This part joins a catamaran's hulls and carries its survey gear. Datum: its centre, level with the decks; x across, y aft.
- M8 hand knobs clamp it onto 14 mm bosses at x ±325 and ±564, y ±191.
- Clear 20 mm screw heads at x ±318, y −107, −46, 14, 75 and 136, and at x ±386, y 191; also an 18 mm breather head at x ±386, y −191.
- Clear 24 mm cable plugs at x ±372, y −56 and 62.
- Clear 23 mm wide cleats at x ±607, y 14. Below the decks, stay between the hulls' rubber edges at x ±287.
- A case, 242 × 270 mm, sits in the middle under two 20 mm straps at y ±39. With the other survey gear it weighs up to 6 kg.
- 5052 arches stand on it at y ±109. Box beams, 30 mm square, run beneath at y ±124 to x ±280 and take most of a 110 N m twist. 4 mm ribs beneath, at x ±282 and from y −175 to 175, close the beams' ends and lead the twist on toward the knobs.
- At y −147 a 6 mm U-bolt, legs 36 mm apart, 20 mm below datum, clamps a pole loaded with 100 N. Fully raised, the pole's 50 mm transducer stops against this part's lower edge, 36 mm below datum.
- Rain and fresh water; 12 a year.

Arches and beams become one structure with this plate, so it is weldable 5052, 4 mm thick, laser-cut and folded.

Two feet, 436 mm long, reach past the knobs; the span between them narrows to 294 mm. Along both its edges an apron is folded down to 40 mm overall, with a 5 mm inside radius and 8 mm round reliefs at the ends of each bend. The fore apron gives the U-bolt an upright face, with two 6.6 mm holes. The aprons also stiffen the edges.

Knob holes are 9 mm, to take up scatter between welded hulls. Screw and breather heads sit in 22 mm holes, so the plate lies flat on its bosses. A 203 × 158 mm window in each foot clears the cable plugs. Under the case a 150 × 180 mm window lets rain drain, and four slots beside it hold the straps. Two more windows, 70 × 186 mm, lighten the span.

CAD program (build123d, mm):

```python
"""Bridge plate."""

from build123d import *

HULL_X = 475  # a hull's centreline from the boat's
STARBOARD, PORT = -1, 1
SCREW_ROWS = [(0, -637), (40, -590), (73, -541), (102, -492), (127, -433), (144, -374), (154, -315), (157, -255), (157, -196),
              (157, -53), (157, 8), (157, 68), (157, 129), (157, 190),
              (157, 296), (155, 354), (149, 414), (137, 473), (119, 530), (93, 584), (61, 636), (0, 636)]
KNOB_YS, KNOB_OUT, KNOB_IN = (-137, 245), 89, -150
WASHER_D = 20
CLEAR = {3: 3.4, 4: 4.5, 5: 5.5, 6: 6.6, 8: 9}  # clearance holes by thread
VENT_AT = (-KNOB_OUT, KNOB_YS[0])
STRAP_W = 20
SLOT_W = 4
BRIDGE_Y = sum(KNOB_YS) / 2
PLATE_T, PLATE_HALF, FOOT_L, FOOT_IN, FOOT_R = 4, 594, 436, 280, 20
SPAN_L, APRON_HALF, APRON_H, APRON_R = 294, 272, 40, 5
FOOT_WINDOW, SPAN_WINDOW = (350, 553, 158), (152, 222, 186)  # from x, to x, length
CASE_WINDOW = (150, 180)  # drains the plate under the case
STRAP_X, STRAP_PITCH = 123, 78
POLE_D = 30
U_BOLT_D = 6
U_BOLT_ZS = (-20, 179)
U_BOLT_PITCH = POLE_D + U_BOLT_D


def screw_holes():
    """The M6 screws' places in a hull's deck; x counts outboard from the hull's centreline."""
    return sorted({(side * x, y) for x, y in SCREW_ROWS for side in (1, -1)}) + [(-x, y) for x, y in KNOB_HOLES if (-x, y) != VENT_AT]


KNOB_HOLES = [(x, y) for x in (KNOB_OUT, KNOB_IN) for y in KNOB_YS]

flat = SPAN_L / 2 - APRON_R - PLATE_T  # the aprons' bends start here
with BuildPart() as plate:
    with BuildSketch():
        with GridLocations(PLATE_HALF + FOOT_IN, 0, 2, 1):
            RectangleRounded(PLATE_HALF - FOOT_IN, FOOT_L, FOOT_R)
        Rectangle(2 * FOOT_IN, 2 * flat)
        with GridLocations(FOOT_IN + APRON_HALF, 2 * flat, 2, 2):
            Circle((FOOT_IN - APRON_HALF) / 2, mode=Mode.SUBTRACT)  # bend reliefs
        for start, end, length in (FOOT_WINDOW, SPAN_WINDOW):
            with GridLocations(start + end, 0, 2, 1):
                RectangleRounded(end - start, length, 3, mode=Mode.SUBTRACT)
        RectangleRounded(*CASE_WINDOW, 10, mode=Mode.SUBTRACT)
        with GridLocations(2 * STRAP_X + SLOT_W, STRAP_PITCH, 2, 2):
            SlotCenterToCenter(STRAP_W + 2, SLOT_W, rotation=90, mode=Mode.SUBTRACT)
        covered = [(x, y) for x, y in screw_holes() + [VENT_AT] if HULL_X + x < PLATE_HALF and abs(y - BRIDGE_Y) < FOOT_L / 2]
        for holes, d in ((KNOB_HOLES, CLEAR[8]), (covered, WASHER_D + 2)):
            with Locations(*[(side * (HULL_X + x), y - BRIDGE_Y) for x, y in holes for side in (STARBOARD, PORT)]):
                Circle(d / 2, mode=Mode.SUBTRACT)
    extrude(amount=PLATE_T)
    with BuildSketch(Plane.YZ):
        with Locations((flat, -APRON_R)):
            Circle(APRON_R + PLATE_T)
            Circle(APRON_R, mode=Mode.SUBTRACT)
            Rectangle(10, 10, align=(Align.MIN, Align.MIN), mode=Mode.INTERSECT)
    extrude(amount=APRON_HALF, both=True)
    with BuildSketch(Plane.XZ.offset(-SPAN_L / 2)) as apron:
        with Locations((0, -APRON_R)):
            Rectangle(2 * APRON_HALF, APRON_H - PLATE_T - APRON_R, align=(Align.CENTER, Align.MAX))
        fillet(apron.vertices().group_by(Axis.Y)[0], 3)
    extrude(amount=PLATE_T)
    mirror(plate.part.split(Plane.XZ.offset(-flat), Keep.BOTTOM), about=Plane.XZ)
    with BuildSketch(Plane.XZ.offset(SPAN_L / 2)):
        with Locations((0, U_BOLT_ZS[0])):
            with GridLocations(U_BOLT_PITCH, 0, 2, 1):
                Circle(CLEAR[6] / 2)
    extrude(amount=-PLATE_T, mode=Mode.SUBTRACT)

result = plate.part
```
